The upper body of a folding quadcopter (50 a year) houses two batteries of 63 x 162.7 x 89.8 mm and 1.35 kg each, which have a groove 4.5 wide and 3 deep above and below, 5 mm inboard of their middle, slide in from the tail, must refuse to enter upside down, and are held by a hand latch. With the origin on the centreline of the deck plate's top, at the batteries' front ends, and y pointing aft, the batteries lie at x ±41 and z 47.8; the deck has M3 threads at (±58, -37), (0, 74) and (0, 133), and screw heads 5.7 mm wide and 1.65 high. A 94 x 80 power board stands at y -7 with sockets at x ±34, an 80 x 70 vision board lies at z 100, the antenna's carrier is screwed on at (±50, -37, 122.5), cameras and covers need seats, leads run from deck to roof, and rain in the battery openings must not reach the deck.

Bays, cable ways and camera seats all meet here, and 50 pieces a year don't pay for a mould with that many slides. I make it in one piece, laser-sintered in PA12 and then sealed, because sintered PA12 is slightly porous.

Each bay is 90.4 mm high, 0.3 mm clear above and below the battery. Its rails, 4 wide and 3 high, lie 5 mm off the battery's centre, so an upturned battery has its groove 10 mm away and stops at the mouth. The floor is 2.6 mm thick; pockets 1.8 deep clear the deck's screw heads and leave a closed 0.8 mm skin against rain. Each socket passes the bulkhead with a gap of 0.5 mm all round, through which rain would run down to the deck. I have both gaps filled with silicone from the bay side, once the power board is screwed on. It is a neutral-curing one, which spares the contacts, and is wiped flush, because the battery's end lies against the bulkhead. Whoever changes the board has to cut it free and seal it again.

Between the bays runs an 18 mm spine, hollow to 14 mm, with the leads and two of the deck screws in it. The antenna's posts stand on brackets that run out to the side walls.

The latch's catch is a printed tongue, 2 mm thick and 30 long. Pressing it in by 2.9 mm strains it about 1%, low enough to spring back.

CAD program (build123d, mm):

```python
"""Core. Battery bays, spine, bulkhead and the tray under the roof, in one.

Drawn in the aircraft's coordinates: the brief's origin lies at (0, -47, 285) here, with the same axes.
"""

import math
from functools import cache
from build123d import *

WALL = 2
SHEET = 2
CLEAR = {2: 2.4, 2.2: 2.5, 2.5: 2.9, 2.9: 3.4, 3: 3.4}  # clearance hole for each screw
PILOT = {2.2: 1.75, 2.9: 2.3}  # pilot hole for each thread-forming screw
INSERT_LENGTH = 6
SEAM = 0.7
ARM_Z = 269
FRONT_HINGE = (86, -134)
FRONT_SWEEP = -30
REAR_HINGE = (84, 123)
REAR_SWEEP = 36
LEG_Y = -2
KEEL, ROOF, NOSE, TAIL, FLANK, NOSE_SEAM, BODY_CORNER = 248, 407, -138, 116, 66, -102, 10
BODY_PLAN = [(34, NOSE), (FLANK, NOSE_SEAM), (FLANK, 95), (46, TAIL)]
BODY_ROWS = [(KEEL, 4), (253, 0), (396, 0), (403, 4), (ROOF, 14)]  # height, step inward
BROW = [(-145, 399), (-95, 405.5), (-30, 407.5)]
ROOT_H = 28
BELLY, DECK = ARM_Z - ROOT_H / 2, ARM_Z + ROOT_H / 2  # inner faces of the two frame plates
BAY_Z, TRAY, BULKHEAD, SPINE = (287.6, 378), 380, -47, 18
HEAD_POCKET = (6.4, 1.8)  # over the deck's screws; blind, so that rain in the pack bays stays off the deck
BAY_PLAN = [(SPINE / 2, 130), (SPINE / 2, BULKHEAD), (52, BULKHEAD), (67, -75), (80, -75), (80, 130)]
NOSE_ROOM = [(FLANK - 4, -110), (FLANK - 4, NOSE_SEAM), (FLANK - WALL, -96), (FLANK - WALL, -74), (51, BULKHEAD - 2.5)]
TRAY_FRONT, SHELF_Z = -74, (366, 369)
SHELF_PLAN = [(31, -132), (61, -100), (65, -97), (65, -92)]
SPINE_WAY = (54, 74)  # cable way from belly to roof
CORE_SCREWS = [(58, -84), (-58, -84), (0, 27), (0, 86)]
END_BLOCK = (46, 10)
END_SCREW_X = 9
TAIL_PLAY = 1
COWL, COWL_Z = [(-50, 42), (-42, 42), (-35, 37), (-28, 35), (-17, 34.4)], (-16.4, 17.4)  # place along the arm, and width
COWL_SCREWS = [(-21.5, 0), (-27, 8), (-27, -8)]
COWL_SEAT = 1.8
NOSE_SCREWS = [(40, -123, 321), (62.5, NOSE_SEAM, 375)]  # where the cover meets the core
TOP_SCREWS = [(56, 80)]
HARD_POINTS, HARD_POST = [(50, -84), (35, -111)], 9
BAR_DEPTH = 8
BAR_HEIGHT = 16
BAR_Z = 390
SIDE_Y = -8
UP_Y = 44
DOWN_Y = 48
LENS_OUT = 2.5
EAR_X = 22
EAR_OUT = 4
UP_FACE = 395.5
PILOT_X = -9
NOSE_BAR_SCREWS, PILOT_SCREWS = [(32, -105), (-32, -105)], [(PILOT_X - 5, -125), (PILOT_X + 5, -125)]
BEACON_Y = 11
BEACON_BODY = (17, 6)
BEACON_Z = 404
PORT_AT = (46.5, -58)
PORT_TOP = 403
BUTTON_AT = (-PORT_AT[0], PORT_AT[1])
BUTTON_BODY = (10, 9)
POWER_Y = -54
POWER_HOLES = (42, 28)
VISION_Y = -37
VISION_Z = 385
VISION_HOLES = (36, 31)
PACK_X = 41
RAIL = (4, 3)
PACK_Z = sum(BAY_Z) / 2
RAIL_X = -5
BAY_LEAD = (5, 1.2)
SOCKET_X = 34
SOCKET = (12, 44)
LATCH_STOP_R = 5.6
LATCH_PIN = 2.4
CATCH = (13, 2)
CATCH_Z = (8.3, 38)
CATCH_NOSE = (5, 6.7, 2.5)
ROOT_SCREW_X = (-61, -49)
ROOT_SCREW_Y = 9
MOUNT_SCREWS = [(53, y) for y in (11, 0, -11)]
BRIDGE_BASE = (407.5, 411.5)
ADD, CUT, KEEP = Mode.ADD, Mode.SUBTRACT, Mode.INTERSECT
UP = (0, 0, 1)
DOWN = (0, 0, -1)
AFT = (0, 1, 0)
AHEAD = (0, -1, 0)
OUT = (1, 0, 0)
SIDES = (1, -1)


def paired(points):
    """Each point and its mirror image across x = 0."""
    return [(side * p[0], *p[1:]) for p in points for side in SIDES]


def whole(half):
    """A symmetric outline from its half at positive x."""
    return [*half, *[(-p[0], *p[1:]) for p in reversed(half)]]


def inset(points, by):
    """An anticlockwise polygon with every side moved inward."""
    out = []
    for a, b, c in zip(points[-1:] + points, points, points[1:] + points[:1]):
        m, n = (Vector(p[1] - q[1], q[0] - p[0]).normalized() for p, q in ((a, b), (b, c)))
        shift = (m + n) * (by / (1 + m.dot(n)))
        out.append((b[0] + shift.X, b[1] + shift.Y))
    return out


def outline(points, r=0):
    """A sketch of a polygon; a third number on a point is that corner's own radius."""
    turning = sum(a[0] * b[1] - b[0] * a[1] for a, b in zip(points, [*points[1:], points[0]]))
    with BuildSketch() as sketch:
        Polygon(*[p[:2] for p in points][::1 if turning > 0 else -1], align=None)
        for p in points:
            if radius := p[2] if len(p) > 2 else r:
                fillet(sketch.vertices().sort_by_distance((*p[:2], 0))[0], radius)
    return sketch.sketch


def prism(points, span, along="z", r=0, mode=ADD):
    """Extrudes an outline: (x, y) points along z, (y, z) along x, (x, z) along y."""
    plane, way = {"x": (Plane.YZ, OUT), "y": (Plane.XZ, AFT), "z": (Plane.XY, UP)}[along]
    extrude(Pos(Vector(way) * min(span)) * (plane * outline(points, r)), max(span) - min(span), dir=way, mode=mode)


def corners(u, v):
    return [(u[0], v[0]), (u[1], v[0]), (u[1], v[1]), (u[0], v[1])]


def block(x, y, z, r=0, along="z", mode=ADD):
    """Extrudes a rectangle between three spans; r rounds the edges that run along one axis."""
    u, v, span = {"x": (y, z, x), "y": (x, z, y), "z": (x, y, z)}[along]
    prism(corners(u, v), span, along, r, mode)


def about(width, middle=0):
    return middle - width / 2, middle + width / 2


def boss(at, way, d, length, mode=ADD):
    """Extrudes a circle from each point along a way."""
    points = at if isinstance(at, list) else [at]
    with Locations(*[Plane(p, z_dir=way) for p in points]):
        Cylinder(d / 2, length, align=(Align.CENTER, Align.CENTER, Align.MIN), mode=mode)


def hole(at, way, d, depth):
    boss(at, way, d, depth, CUT)


@cache
def fuselage(wall=0):
    """The whole body from belly to roof; with a wall, the room inside it."""
    with BuildPart() as skin:
        lifts = [wall, wall / 2, 0, -wall * 0.7, -wall]
        loft([Pos(0, 0, z + lift) * outline(inset(whole(BODY_PLAN), step + wall), BODY_CORNER - (step + wall) / 2) for (z, step), lift in zip(BODY_ROWS, lifts)], ruled=True)
        prism([(y, z - wall) for y, z in BROW] + [(BROW[-1][0], ROOF + 20), (BROW[0][0], ROOF + 20)], about(200), "x", mode=CUT)
    return skin.part


@cache
def cowl():
    """The blend from the fuselage round an arm's root."""
    with BuildPart() as skin:
        loft([Plane.YZ.offset(x) * outline(corners(about(width), COWL_Z), 4) for x, width in COWL], ruled=True)
    return skin.part


def four(spread, middle=(0, 0)):
    return [(middle[0] + i * spread[0], middle[1] + j * spread[1]) for j in SIDES for i in SIDES]


def level(points, z):
    return [(x, y, z) for x, y in points]


def spot(frame, *point):
    return tuple(round(v, 3) for v in (frame * Pos(*point)).position)


HEADING = (FRONT_SWEEP, 180 - FRONT_SWEEP, REAR_SWEEP, 180 - REAR_SWEEP)
ARM = [Pos(x, y, ARM_Z) * Rot(0, 0, a) for (x, y), a in zip(paired([FRONT_HINGE, REAR_HINGE]), HEADING)]
FLANKS = [Pos(0, LEG_Y, 0) * Rot(0, 0, a) for a in (0, 180)]
ENDS = [Pos(0, NOSE + WALL, BELLY), Pos(0, TAIL - WALL - TAIL_PLAY, BELLY) * Rot(0, 0, 180)]
BAR_FACE = FLANK - WALL - LENS_OUT - 0.5
BARS = [Pos(BAR_FACE, SIDE_Y, BAR_Z) * Rot(0, 0, 90), Pos(-BAR_FACE, SIDE_Y, BAR_Z) * Rot(0, 0, -90), Pos(0, TAIL - FLANK + BAR_FACE, BAR_Z) * Rot(0, 0, 180)]
UPRIGHTS = [Pos(0, UP_Y, UP_FACE), Pos(0, DOWN_Y, BELLY) * Rot(0, 180, 0)]
POWER = Pos(0, POWER_Y, PACK_Z) * Rot(90, 0, 0)
ROOT_SCREWS = [spot(arm, x, side * ROOT_SCREW_Y, 0)[:2] for arm in ARM for x in ROOT_SCREW_X for side in SIDES]
END_SCREWS = [spot(end, side * END_SCREW_X, END_BLOCK[1] / 2, 0)[:2] for end in ENDS for side in SIDES]
FRONT_COWL_SCREWS, REAR_COWL_SCREWS = ([spot(arm, *at, 0)[:2] for arm in arms for at in COWL_SCREWS[:count]] for arms, count in ((ARM[:2], 3), (ARM[2:], 1)))
LEG_SCREWS = [spot(flank, x, y, 0)[:2] for flank in FLANKS for x, y in MOUNT_SCREWS]
BAR_EARS = [spot(bar, side * EAR_X, BAR_DEPTH + EAR_OUT, 0) for bar in BARS for side in SIDES]
UP_EARS, DOWN_EARS = ([spot(bar, side * EAR_X, BAR_HEIGHT / 2 + EAR_OUT, 0)[:2] for side in SIDES] for bar in UPRIGHTS)


def cowl_seats(screws):
    boss(level(screws, DECK), UP, 6, COWL_SEAT)
    hole(level(screws, DECK), UP, CLEAR[2.5], COWL_SEAT)
    hole(level(screws, DECK + COWL_SEAT), UP, 4.8, WALL)


deck_top, mouth = DECK + SHEET, TAIL - BAY_LEAD[0]
with BuildPart() as core:
    add(fuselage())
    with Locations(*ARM[2:]):
        add(cowl())
    block(about(200), (NOSE_SEAM + SEAM, 200), (DECK + SEAM, TRAY), mode=KEEP)
    cowl_seats(REAR_COWL_SCREWS)
    prism(inset(whole(BODY_PLAN), WALL), (DECK, deck_top), r=BODY_CORNER - 1, mode=CUT)
    prism(whole(NOSE_ROOM), (DECK, BAY_Z[1]), mode=CUT)
    prism(whole([*NOSE_ROOM[:3], (FLANK - WALL, TRAY_FRONT)]), (BAY_Z[1], TRAY), mode=CUT)
    for side in SIDES:
        prism([(side * x, y) for x, y in BAY_PLAN], BAY_Z, mode=CUT)
        for z, inward in zip(BAY_Z, SIDES):  # a flared mouth and a pointed rail, below and above
            prism([(mouth, z), (TAIL, z), (TAIL, z - inward * BAY_LEAD[1])], (side * SPINE / 2, side * FLANK), "x", mode=CUT)
            prism([(side * (PACK_X + RAIL_X) + x, y) for x, y in whole([(RAIL[0] / 2, BULKHEAD), (RAIL[0] / 2, mouth - 7), (1, mouth - 1)])], (z, z + inward * RAIL[1]))
        block(about(SOCKET[0] + 1, side * SOCKET_X), (POWER_Y, BULKHEAD), about(SOCKET[1] + 1, PACK_Z), mode=CUT)  # the gap round the socket is filled with silicone
    # hollow spine with its cable way and driver holes
    block(about(SPINE - 2 * WALL), (POWER_Y, TAIL - 10), (BAY_Z[0] + 1, BAY_Z[1]), mode=CUT)
    block(about(SPINE - 2 * WALL), SPINE_WAY, (DECK, TRAY), 4, mode=CUT)
    hole(level(CORE_SCREWS[2:], TRAY), DOWN, 9, WALL)
    for x, y in CORE_SCREWS[:2]:
        block(about(14, x), about(12, y), (deck_top, BAY_Z[0] + 1))
    hole(level(CORE_SCREWS, deck_top), UP, CLEAR[3], 4)
    hole(level(ROOT_SCREWS + END_SCREWS + LEG_SCREWS, deck_top), UP, *HEAD_POCKET)
    # camera shelf and the posts for the nose
    prism(whole(SHELF_PLAN), SHELF_Z)
    hole(level(NOSE_BAR_SCREWS + PILOT_SCREWS, SHELF_Z[0]), UP, CLEAR[2], 3)
    for x, y, z in paired(NOSE_SCREWS[:1]):
        prism([(x, y + 10), (math.copysign(FLANK - 6, x), NOSE_SEAM), (math.copysign(FLANK - 1, x), -96), (math.copysign(FLANK - 1, x), -92), (x, -100)], about(4, z))
        boss((x, y, z), AFT, 7, 23)
    boss([(x, y + SEAM, z) for x, y, z in paired(NOSE_SCREWS[1:])], AFT, 8, 10)
    boss(paired(NOSE_SCREWS[1:]), AFT, 4.4, SEAM)  # limits the gasket's squeeze
    # posts that take the mast's load through the roof
    for x, y in paired(HARD_POINTS[:1]):
        side = math.copysign(1, x)
        prism([(x - side * HARD_POST / 2, TRAY), (x - side * HARD_POST / 2, TRAY - 8), (side * (FLANK - 1), TRAY - 40), (side * (FLANK - 1), TRAY)], about(HARD_POST + 5, y), "y")
        boss((x, y, TRAY - 1), UP, HARD_POST - 0.4, BRIDGE_BASE[0] - TRAY + 1)
        hole((x, y, BRIDGE_BASE[0]), DOWN, 4, INSERT_LENGTH + 1.5)
    hole(level(CORE_SCREWS[:2], TRAY), DOWN, 6.4, 40)  # for the driver
    hole(paired(NOSE_SCREWS), AFT, PILOT[2.2], 8)
    # seats of the boards and cameras
    power_screws = [spot(POWER, x, y, 0) for x, y in four(POWER_HOLES)]
    boss(power_screws, AFT, 6, 5)
    hole(power_screws, AFT, PILOT[2.2], 5.8)
    for points, top in ((four(VISION_HOLES, (0, VISION_Y)), VISION_Z), ([p[:2] for p in BAR_EARS], BAR_Z - WALL), (UP_EARS, UP_FACE - WALL), (paired(TOP_SCREWS), BAR_Z + BAR_HEIGHT / 2)):
        boss(level(points, TRAY), UP, 6, top - TRAY)
        hole(level(points, top), DOWN, PILOT[2.2], 5.8)
    boss((0, BEACON_Y, TRAY), UP, 10, BEACON_Z - BEACON_BODY[1] - TRAY)
    boss((*BUTTON_AT, TRAY), UP, BUTTON_BODY[0], PORT_TOP - BUTTON_BODY[1] - TRAY)
    # latch pivot and its stop pin
    hole((0, TAIL, PACK_Z), AHEAD, 5, INSERT_LENGTH + 1.5)
    boss((0, TAIL, PACK_Z + LATCH_STOP_R), AFT, LATCH_PIN, 2.5)
    # the catch springs out behind the shut latch, and is pressed in to open it
    tip, root = (PACK_Z + z for z in CATCH_Z)
    block(about(CATCH[0] + 1.6), (TAIL - 6.5, TAIL), (tip - 0.8, root), mode=CUT)
    block(about(CATCH[0]), (TAIL - 0.2 - CATCH[1], TAIL - 0.2), (tip, root))
    prism([(TAIL - 1, tip), (TAIL + CATCH_NOSE[2], tip), (TAIL + CATCH_NOSE[2] - 0.7, tip + CATCH_NOSE[1]), (TAIL - 1, tip + CATCH_NOSE[1])], (-CATCH[0] / 2, CATCH_NOSE[0] - CATCH[0] / 2), "x")

result = core.part
```
